This case carries a robot vacuum's right wheel and its gears, and swings 31° about the motor's axis. Datum: that axis; w runs outward from the case's wheel-side face.

- Motor, pointing inward from w 0: can 27.7 x 32.6 mm, boss 8, two M2.5 threads 16 apart, square to the arm.
- Chassis bearing: bore 31, w -23 to -20.2.
- Gear pins, 2 mm, at 12, 24 and 36 toward the axle. Gears 18.8 across start at w 2, 4.8 and 7.6.
- Axle, 5 mm, at 51.9: bronze bush 9 x 8 at w -8 to 0, clip at w 7, gear 24.3 across.
- Tyre: 65 across, up to w -1.
- Lid at w 14.4, with screw holes at 8 (13.4 above the centre line), 34 (12.8 below) and 57 (15.5 below).
- Upper stop: 14.6 above the axle. Lower stop: 11.8 below the first gear pin, under the case.

Wheel load 14 N, torque 0.4 N m, greased. 60,000 a year.

One ABS moulding does three jobs: gearbox, motor mount and pivot.

A sleeve round the motor reaches 24 mm inward, and its end, 30.9 mm across, is the journal in the chassis bearing. The arm therefore needs no separate pivot on this side. The sleeve's 16.4 mm radius leaves 3 mm to the tyre.

The gear room follows the gears in round lobes with 1.6 mm walls, which keeps it small and stiff. The lobe at the axle has a radius of 14.6 mm and meets the upper stop.

Steel pins press into 1.98 mm holes. Short posts under the gears set their heights, with 0.15 mm of play. The axle's bush presses into a boss that reaches 8 mm toward the wheel; 2.5 mm of the seat grips fully, the next 2.3 mm less and less, and the rest leads in.

The motor's screws bear on 1.5 mm of plastic. Three bosses outside the lobes take the lid's screws.

The model, in CadQuery:

```python
"""Right arm case. The origin lies on the motor's axis, x runs to the axle and z is w; y points up until the last line mirrors the case, and down in the result."""

from math import radians, tan
import cadquery as cq

THIN = 1.6
DRAFT = 0.6
GRIP = 2.5  # length of a moulded seat that has no draft
SMALL_COVE = 0.8
PILOT = 1.75  # for thread-forming screws of 2.2
MOTOR_SEAT = 1.5
ARM_X = 108
ARM_W = 16
FINE, COARSE = 0.5, 0.6  # gear modules
PINION = 12
GEAR = 36
LAST_PINION = 14
LAST_GEAR = 39
STEP = FINE * (PINION + GEAR) / 2
ARM_L = 3 * STEP + COARSE * (LAST_PINION + LAST_GEAR) / 2
GEAR_PLANES = (2, 4.8, 7.6)
LOBES = [(0, 12.4), (STEP, 11.8), (2 * STEP, 11.8), (3 * STEP, 11.8), (ARM_L, 14.6)]
ARM_EARS = [(57, -15.5), (34, -12.8), (8, 13.4)]
SLEEVE_R = 15.4
SADDLE_X = (85, 87.8)
AXLE_D = 5
AXLE_CLIP = 7
CASE_RIM = ARM_W - THIN
GEAR_PINS = [(STEP * k, 0) for k in (1, 2, 3)]
MOTOR_SCREWS = [(0, 8), (0, -8)]


def peg(at, z0, z1, d, angle=DRAFT):
    """A round post or hole of diameter d at z0, which narrows toward z1."""
    height = abs(z1 - z0)
    base, way = cq.Vector(*at, z0), cq.Vector(0, 0, 1 if z1 > z0 else -1)
    if angle:
        end = d / 2 - height * tan(radians(angle))
        return cq.Workplane(obj=cq.Solid.makeCone(d / 2, end, height, base, way))
    return cq.Workplane(obj=cq.Solid.makeCylinder(d / 2, height, base, way))


case = cq.Workplane()
for u, r in LOBES:
    case = case.union(peg((u, 0), CASE_RIM, 0, 2 * r, -DRAFT))
for at in ARM_EARS:
    case = case.union(peg(at, CASE_RIM, 0, 5, -DRAFT))

# the motor's sleeve is the inner journal of the pivot; the axle's bush reaches into the wheel
case = (
    case.union(peg((0, 0), 0, THIN, 2 * SLEEVE_R + 1.9, 0))
    .union(peg((0, 0), 0, SADDLE_X[1] - ARM_X + 0.1, 2 * SLEEVE_R + 1.9, 0.8))
    .union(peg((0, 0), -20, -24, 2 * SLEEVE_R + 0.06, 1))
    .union(peg((ARM_L, 0), 0, -8, 12.6))
)

for u, r in LOBES:
    room = peg((u, 0), CASE_RIM, THIN, 2 * (r - THIN), 1)
    case = case.cut(room.edges("<Z").fillet(SMALL_COVE))
case = case.cut(peg((0, 0), 0, -24, 27.9, -DRAFT).edges(">Z").fillet(SMALL_COVE))

for at, z in zip(GEAR_PINS, GEAR_PLANES):
    case = case.union(peg(at, z - 0.15, 1, 4.2, -DRAFT))
case = case.union(peg((ARM_L, 0), AXLE_CLIP - 0.1, 1, 9, -DRAFT))

# feet of the bosses on the floor, and of the axle's bush below it
case = (
    case.edges("%CIRCLE")
    .filter(
        lambda e: e.IsClosed()
        and e.Center().x > GEAR_PINS[0][0] + 1
        and min(abs(e.Center().z), abs(e.Center().z - THIN)) < 1e-3
    )
    .fillet(SMALL_COVE)
)

# the motor's boss and screws, spot-faced on the side away from the motor, and the gear pins
case = (
    case.cut(cq.Workplane(origin=(0, 0, -1)).circle(8.1 / 2).extrude(4))
    .cut(
        cq.Workplane(origin=(0, 0, -1))
        .pushPoints(MOTOR_SCREWS)
        .circle(2.8 / 2)
        .extrude(THIN + SMALL_COVE + 2)
    )
    .cut(
        cq.Workplane(origin=(0, 0, MOTOR_SEAT))
        .pushPoints(MOTOR_SCREWS)
        .circle(5.2 / 2)
        .extrude(THIN + SMALL_COVE + 0.1 - MOTOR_SEAT)
    )
    .cut(cq.Workplane().pushPoints(GEAR_PINS).circle(1.98 / 2).extrude(10))
)

# a seat that grips at its bottom and leads in from its mouth, and the axle's hole
case = (
    case.cut(peg((ARM_L, 0), 0, -GRIP, 8.92, 0))
    .cut(peg((ARM_L, 0), -GRIP, -8, 8.92, -1))
    .cut(peg((ARM_L, 0), 0, 10, AXLE_D + 0.4, -DRAFT))
)
for at in ARM_EARS:
    case = case.cut(peg(at, CASE_RIM, 2, PILOT))

result = case.mirror("XZ")
```
